A gearbox has an inspection window in its crown, and this part closes it against splashing oil at next to no pressure. The window is 60 × 36 mm with round ends, in the middle of a flat, round-ended pad 116 × 72 mm, with a 0.5 mm gasket on it and four M5 threads at the corners of a 72 × 48 mm rectangle. It sits outdoors on an aircraft unit and comes off by hand tools; 24 a year.

With no pressure to hold, the cover only has to press its gasket evenly between four screws. A flat plate does that, and 4 mm of 5052 stays stiff over the 72 mm between screws. It is laser-cut, tumbled and painted, with no machining and no tool to pay for at 24 a year.

The outline follows the pad, 116 × 72 mm with round ends, so no edge stands out to catch a hand or a hose. The four holes are 5.5 mm. Each leaves 5.5 mm of metal to the rim, enough for an M5 hexagon head to sit fully on the plate. Toward the window 13 mm of sealing face remains. The plate is the same both ways round, so it cannot be fitted wrongly.

The model, in build123d:

```python
"""Top cover."""

from build123d import *

CLEAR = {4: 4.5, 5: 5.5, 6: 6.6, 8: 9, 10: 11, 12: 13.5}
TOP_COVER = 4
TOP_PAD = (116, 72)
TOP_COVER_BOLTS = [(x, y) for x in (-36, 36) for y in (-24, 24)]
DOWN = (Align.CENTER, Align.CENTER, Align.MAX)


def stadium(length, width, plane):
    with BuildSketch(plane) as sketch:
        SlotOverall(length, width)
    return sketch.sketch


def drill(places, d, depth):
    with Locations(*places):
        Cylinder(d / 2, depth, align=DOWN, mode=Mode.SUBTRACT)


def top_plate(thick):
    extrude(stadium(*TOP_PAD, Plane.XY), thick)
    drill([Pos(x, y, thick) for x, y in TOP_COVER_BOLTS], CLEAR[5], thick)


with BuildPart() as cover:
    top_plate(TOP_COVER)

result = cover.part
```
